The near rail of a therapy chair's wheeled base needs a cover over its rear part. Measured from the foot end, the floor and the chair's centre line, the rail's steel deck is 138 mm high and ends at 1,698 mm. It lies 193 to 377 mm off centre, with a skirt along its outer edge. Another cover, 2 mm thick, ends at 708 mm. An upright side panel stands on the deck, its outer face 280 mm off centre and its foot ending at 1,689 mm. The deck has 5.8 mm holes for M5 studs, 330 mm off centre, at 750, 1,200 and 1,490 mm. The base ends at 1,730 mm, and 10 mm must stay free above the floor. No fastener may show. Sixty are needed a year; people will step on it.

The deck, lengthened as asked below, carries any foot that lands ahead of 1,715 mm, so the cover can be thin there: 2 mm S235, laser-cut, rolled at the tail and powder coated. That needs no dedicated tool at 60 a year.

It starts at 709 mm, 1 mm behind its neighbour and level with it. The tail turns down with a 30 mm outside radius and stops 10 mm above the floor, which closes the rail's end in the same piece.

Overall width is 183 mm, half a millimetre short of the deck's edge on each side. The side panel occupies the inner part of the deck, so that side is cut away as far as 1,690 mm. A strip 95.5 mm wide remains beside the panel, with a 1 mm gap, and the full width returns behind it.

With a deck that ends at 1,698 mm, the tail can't be stepped on. It reaches 32 mm past the deck, and 1,000 N on its bend, 17 mm past the deck, puts some 16 N m into that strip: 250 MPa, where S235 yields at 235. The deck's designer is therefore asked to lengthen the deck by 17 mm, to 1,715 mm, and to round both edges of its end to the bend's 28 mm inside radius: both, because the same deck lies turned over in the far rail. The bend then rests on the deck where a foot meets it. Even at the tail's very back, 15 mm past the longer deck, 1,000 N puts 13 N m into the strip, or 210 MPa.

Three 5 mm holes take pressed studs, which are nutted under the deck and leave no screw heads on top.

The part in CadQuery (millimetres):

```python
"""Near tail cover. x runs from the foot end and z from the floor; y = 0 is the middle of the rail, 285 mm off the chair's centre line, which lies toward +y."""

import cadquery as cq

BASE_L, BASE_W, PLINTH_H, WELL_W, FLOOR_GAP = 1730, 760, 140, 380, 10
SKIRT_T = 3
COVER_T = 2
TAIL_R = 30
RAIL_W = (BASE_W - WELL_W) / 2
RAIL_Y = (BASE_W + WELL_W) / 4
DECK_W = RAIL_W - 2 * SKIRT_T
DECK_TOP = PLINTH_H - COVER_T
SHROUD_Y, SHROUD_T = 277, 3
SHROUD_REAR = [(1605, 493), (1689, DECK_TOP)]
COVER_SEAM = 708
TAIL_STUDS = [(750, 45), (1200, 45), (1490, 45)]

COVER_W = DECK_W - 1
COVER_INSET = SHROUD_Y + SHROUD_T + 1 - RAIL_Y
STUD_HOLE = 5

side = -1

# Folded sheet: flat along the deck, then down over the tail
cover = (
    cq.Workplane("XZ")
    .moveTo(COVER_SEAM + 1, DECK_TOP)
    .lineTo(BASE_L - TAIL_R, DECK_TOP)
    .tangentArcPoint((BASE_L - COVER_T, PLINTH_H - TAIL_R), relative=False)
    .lineTo(BASE_L - COVER_T, FLOOR_GAP)
    .lineTo(BASE_L, FLOOR_GAP)
    .lineTo(BASE_L, PLINTH_H - TAIL_R)
    .tangentArcPoint((BASE_L - TAIL_R, PLINTH_H), relative=False)
    .lineTo(COVER_SEAM + 1, PLINTH_H)
    .close()
    .extrude(COVER_W / 2, both=True)
)

# Notch around the shroud
notch = (
    cq.Workplane("XY")
    .moveTo(0, side * COVER_INSET)
    .lineTo(SHROUD_REAR[1][0] + 1, side * COVER_INSET)
    .lineTo(SHROUD_REAR[1][0] + 1, -side * RAIL_W)
    .lineTo(0, -side * RAIL_W)
    .close()
    .extrude(PLINTH_H)
)
cover = cover.cut(notch)

# Stud holes
studs = (
    cq.Workplane("XY", origin=(0, 0, PLINTH_H))
    .pushPoints([(x, side * y) for x, y in TAIL_STUDS])
    .circle(STUD_HOLE / 2)
    .extrude(-COVER_T)
)
result = cover.cut(studs)
```
